A belt idler, built up beforehand with two 10 x 22 x 6 mm bearings, needs a carrier that slides to tension the belt. Heights are from the machine bed: the bearings occupy 15.5 to 21.5 mm and 50.5 to 56.5 mm, and the belt, 25 mm wide and 19 mm over its strands, leaves to one side between them. The carrier slides 4 mm each way in a pocket 48 mm long and 30 mm wide with 7.5 mm corners, between a cover at 9 mm and a roof at 56.9 mm. An M5 bolt 33 mm high pulls it away from the belt, and an M5 screw from one side, 15 mm behind the axis and 45 mm high, locks it. The belt's pull is 580 N, and 1,440 N at worst. Make 1,000 a year.

Both bearings must line up, so one 22 mm bore from the top takes them in a single pass. It ends on a 1.5 mm shoulder at 15.5 high, and the ready-built idler drops in from above. The pocket's roof keeps it there.

The piece is milled from 6061-T6 bar, 38 x 29.6 and 47.8 high. That leaves 5 mm at each end of the pocket for 4 mm of travel, and 0.1 under the roof.

A window 21.5 x 29 lets the belt out and leaves both bearing seats whole. The closed wall behind also turns a new belt's end round the idler.

That wall is 13 mm thick, for the tension bolt's thread. At 1,440 N the M5 bolt sees 1,440/14.2 = 101 MPa. The locking screw's thread is in the side, behind the bore, where the metal is solid.

The model, in FreeCAD:

```python
"""Idler holder. One bore takes the ready-built idler from above, down to a shoulder; its wall also turns the belt's end round the idler."""

import FreeCAD as App
import Part
from FreeCAD import Vector

PITCH = {3: 0.5, 4: 0.7, 5: 0.8, 6: 1.0, 8: 1.25}
TAP_DEPTH = {3: 10, 4: 11, 5: 13, 6: 13}  # of blind threads
LEAD_IN = 0.4
BELT_Z = 36
PULLEY_W = 26
FLANGE_T = 1
FLANGE_HUB = 0.5
SPAN = PULLEY_W + 2 * (FLANGE_T + FLANGE_HUB)  # between the idler's two bearings
WINDOW_H = SPAN
END_PLAY = 0.3  # from the upper bearing to the holder's top
TENSION_Z = 33
RECESS_Z = 9
YOKE_BACK, YOKE_NOSE, YOKE_W, YOKE_R, YOKE_WINDOW = 24, 14, 29.6, 6.5, 21.5  # the idler holder
YOKE_WINDOW_R = 2.75  # the corners clear a belt that runs against a flange, with the idler at either end of its play
LOCK_X = -15
LOCK_Z = 45
IDLER_BEARING = (10, 22, 6)  # 6900
IDLER_SHOULDER = 19
DRIVE_BEARING = (12, 24, 6)  # 6901, on the belt's drive pulley: as wide as the idler's, so its width sets the heights here too
NX = Vector(-1, 0, 0)
PY = Vector(0, 1, 0)
PZ = Vector(0, 0, 1)
LOWER_BEARING_Z, UPPER_BEARING_Z = BELT_Z - SPAN / 2 - DRIVE_BEARING[2], BELT_Z + SPAN / 2
BEARING_TOP = UPPER_BEARING_Z + DRIVE_BEARING[2]
YOKE_TOP = BEARING_TOP + END_PLAY


def rounded_box(length, width, height, corner, axis, radius):
    """A box with its four edges along the axis rounded."""
    box = Part.makeBox(length, width, height, corner)
    edges = [e for e in box.Edges if abs(e.tangentAt(e.FirstParameter).dot(axis)) > 0.99]
    return box.makeFillet(radius, edges)


def bore(shape, place, normal, d, depth, lead_in=0):
    """A flat-bottomed hole from a place on a face, against the face's outward normal."""
    inward = normal * -1
    shape = shape.cut(Part.makeCylinder(d / 2, depth, place, inward))
    if lead_in:
        shape = shape.cut(Part.makeCone(d / 2 + lead_in, d / 2, lead_in, place, inward))
    return shape


def core_hole(size, depth=None):
    """The tap drill and its depth: a blind thread is drilled three pitches deeper than it is tapped."""
    return round(size - PITCH[size] + 0.01, 1), (depth or TAP_DEPTH.get(size, 0)) + 3 * PITCH[size]


def tapped(shape, place, normal, size, depth=None):
    """A blind metric thread."""
    shape = bore(shape, place, normal, size, depth or TAP_DEPTH[size])
    return bore(shape, place, normal, *core_hole(size, depth))


holder = rounded_box(
    YOKE_NOSE + YOKE_BACK, YOKE_W, YOKE_TOP - RECESS_Z, Vector(-YOKE_BACK, -YOKE_W / 2, RECESS_Z), PZ, YOKE_R
)
belt_window = rounded_box(
    YOKE_NOSE, YOKE_WINDOW, WINDOW_H, Vector(0, -YOKE_WINDOW / 2, BELT_Z - WINDOW_H / 2), NX, YOKE_WINDOW_R
)
holder = holder.cut(belt_window)

top = Vector(0, 0, YOKE_TOP)
holder = bore(holder, top, PZ, IDLER_BEARING[1], YOKE_TOP - LOWER_BEARING_Z, LEAD_IN)
holder = bore(holder, top, PZ, IDLER_SHOULDER, YOKE_TOP)
holder = bore(holder, Vector(-YOKE_BACK, 0, TENSION_Z), NX, 5, YOKE_BACK)
holder = tapped(holder, Vector(LOCK_X, YOKE_W / 2, LOCK_Z), PY, 5)

result = holder.removeSplitter()
Part.show(result)
```
